An L-shaped welded bracket carries a robot arm on a lift carriage, and this part is its side wall toward the machine's front. Take the corner where the carriage's face meets the level of the shelf's top: the arm's axis stands 240 mm out, its 12 mm seat plate lies on the shelf from 99 to 354 mm out, and the carriage backs the bracket from 90 to 385 mm down. A 6 mm steel spine runs flush along the top and down the carriage, rounding the corner in two 45° bends of 14 mm outside radius, between flat faces that would meet 27 mm from it. With the arm stretched sideways the wall takes about 1.6 kN up or down at the arm's axis; it works in paint mist, and 60 are made a year.

The load bends the leg most, just under the shelf. A 6 mm plate of S235, laser-cut, welds to the spine and seat plate and is coated afterwards.

The L is 368 mm long and 389 mm high, with a shelf 61 mm deep and a leg 59 mm wide. In the inner corner a 27 mm slope fills the notch, so the leg's weakest section lies 88 mm below the shelf's top, with its middle 210 mm from the load. There the moment is 1,600 x 210 = 336 N m and the modulus 6 x 59² / 6 = 3,481 mm³, which gives 97 MPa against a yield of 235.

At the outer corner the edge follows the spine's two bends with the same 14 mm radii, so the weld runs along a flush edge. The nose is cut back by 36 mm underneath, where the moment is nil. Two spare M6 threads lie in the shelf, 171 mm from the carriage.

CAD program (CadQuery, mm):

```python
"""Near cheek. x runs toward the carriage, y up and z toward the machine's front; the corner where carriage face and shelf top meet is at (13, 1220)."""

import cadquery as cq

MAST_FRONT = 13
NOSE_X, SHELF_TOP, SHELF_UNDER, LEG_X, LEG_BOTTOM = -355, 1220, 1159, -46, 831
BRACKET_T = 6
CORNER = 27
NOSE_CORNER = 36
BRACKET_BEND = 8
SPARE_HOLES = ((-158, 1197), (-158, 1172))
THREAD = 6

CHEEK_OUTLINE = [
    (NOSE_X, SHELF_TOP),
    (NOSE_X, SHELF_UNDER + NOSE_CORNER),
    (NOSE_X + NOSE_CORNER, SHELF_UNDER),
    (LEG_X - CORNER, SHELF_UNDER),
    (LEG_X, SHELF_UNDER - CORNER),
    (LEG_X, LEG_BOTTOM + CORNER),
    (LEG_X + CORNER, LEG_BOTTOM),
    (MAST_FRONT, LEG_BOTTOM),
    (MAST_FRONT, SHELF_TOP - CORNER),
    (MAST_FRONT - CORNER, SHELF_TOP),
]

# The two corners between the carriage face and the shelf top are rounded
bend_corners = cq.selectors.NearestToPointSelector(
    (MAST_FRONT, SHELF_TOP - CORNER, BRACKET_T / 2)
) + cq.selectors.NearestToPointSelector(
    (MAST_FRONT - CORNER, SHELF_TOP, BRACKET_T / 2)
)

result = (
    cq.Workplane("XY")
    .polyline(CHEEK_OUTLINE)
    .close()
    .extrude(BRACKET_T)
    .edges(bend_corners)
    .fillet(BRACKET_BEND + BRACKET_T)
    # Tapped holes, cut at the thread's diameter
    .faces(">Z")
    .workplane(origin=(0, 0, BRACKET_T))
    .pushPoints(SPARE_HOLES)
    .hole(THREAD)
)
```
